- Carries a coil that reverses a magnet disc by current pulses: 68 turns of 1.7 mm wire in four layers, on 400 V mains.
- Datum: the disc's axis, and the steel yoke on which one end of the disc lies. The disc is 122 mm across and 40 mm high, and is clamped between yoke and a 130 mm square pole.
- Like coils stand at 155 mm pitch both ways. Free room remains only diagonally, where three or four of them meet.
- The yoke has a hole, 4.5 mm wide and 6 mm deep, 82 mm from the axis on that diagonal, to set the coil's direction.
- Both wire ends need a firm solder point on the diagonal, within 95 mm of the axis.
- Magnet blocks are pushed into the 25 mm gaps between poles and must stop before they touch the winding.
- Everything is potted in epoxy afterwards. 360 are needed each year.

Mains voltage beside steel asks for an insulating, flame-retardant former. At 360 a year of one intricate shape, a small mould for glass-filled nylon is reasonable.

The bore is 122.6 mm at its narrow end, so the magnet drops in, and opens with 0.6° of draft for the mould. At 39.5 mm high the bobbin is 0.5 mm shorter than the magnet and never takes the clamping force. The cheeks are 151 mm across, which leaves 4 mm to the next coil. They reach 10.5 mm past the pole's sides, and so stop the magnet blocks. Between them lie 31.6 mm for 17 turns a layer.

An ear reaches 90 mm out along the free diagonal. It has blind seats for two 2 mm solder pins, 14 mm apart, and on its yoke side a 4 mm peg for the locating hole. The wire's start lies in a groove 2 mm deep, so it leaves from under the winding without crossing the upper layers.

The part in build123d (millimetres):

```python
"""Bobbin. z = 0 is its end toward the pole; the yoke's face lies at z = 39.5, and the ear points along +y."""

import math
from build123d import *

UP = (Align.CENTER, Align.CENTER, Align.MIN)
DOWN = (Align.CENTER, Align.CENTER, Align.MAX)
BOBBIN_BORE, BOBBIN_TUBE, BOBBIN_D, BOBBIN_H, BOBBIN_FILLET, BOBBIN_DRAFT = 122.6, 128, 151, 39.5, 0.6, 0.6
POLE_CHEEK, YOKE_CHEEK, CHEEK_TAPER = 2.8, 5.1, 0.9
EAR_W, EAR_REACH, EAR_DRAFT, GROOVE_X, GROOVE_W, GROOVE_DEPTH = 24, 90, 2, -2, 3, 2
COIL_PIN_D = 2
COIL_PIN_SEAT = 2.6
COIL_PIN_X = 7
COIL_PIN_Y = 84
PEG_D = 4
PEG_H = 4
PEG_Y = 82
EAR_Z = BOBBIN_H - YOKE_CHEEK + CHEEK_TAPER
COIL_PINS = [Pos(s * COIL_PIN_X, COIL_PIN_Y, EAR_Z + COIL_PIN_SEAT) for s in (-1, 1)]  # start and finish


def bobbin_ear():
    """The tongue on a bobbin's yoke cheek that carries its pins."""
    with BuildSketch() as outline:
        with Locations((0, EAR_REACH)):
            Trapezoid(EAR_W, EAR_REACH - BOBBIN_TUBE / 2, 90 + EAR_DRAFT, rotation=180, align=(Align.CENTER, Align.MIN))
        fillet(outline.vertices().group_by(Axis.Y)[-1], 2)
    return outline.sketch


bore, tube, rim = BOBBIN_BORE / 2, BOBBIN_TUBE / 2, BOBBIN_D / 2
with BuildPart() as bobbin:
    with BuildSketch(Plane.XZ) as section:  # bore and cheeks have draft
        Polygon((bore, 0), (rim, 0), (rim, POLE_CHEEK - CHEEK_TAPER), (tube, POLE_CHEEK), (tube, BOBBIN_H - YOKE_CHEEK), (rim, EAR_Z),
                (rim, BOBBIN_H), (bore + BOBBIN_H * math.tan(math.radians(BOBBIN_DRAFT)), BOBBIN_H), align=None)
        fillet([corner for corner in section.vertices() if abs(corner.X - tube) < 0.01], BOBBIN_FILLET)
    revolve(axis=Axis.Z)
    extrude(bobbin_ear().moved(Pos(0, 0, EAR_Z)), BOBBIN_H - EAR_Z)
    with Locations((0, PEG_Y, BOBBIN_H)):  # the peg that clocks it in the yoke
        Cone(PEG_D / 2, PEG_D / 2 - 0.2, PEG_H, align=UP)
    with BuildSketch(Plane.XY.offset(BOBBIN_H - YOKE_CHEEK)):  # the start of the wire leaves under the winding, in a groove beside its pin
        with Locations((GROOVE_X, tube)):
            Trapezoid(GROOVE_W, EAR_REACH - tube + 1, 91, align=(Align.CENTER, Align.MIN))
    extrude(amount=GROOVE_DEPTH, mode=Mode.SUBTRACT)
    with Locations(*COIL_PINS):
        Cylinder(COIL_PIN_D / 2, COIL_PIN_SEAT, align=DOWN, mode=Mode.SUBTRACT)

result = bobbin.part
```
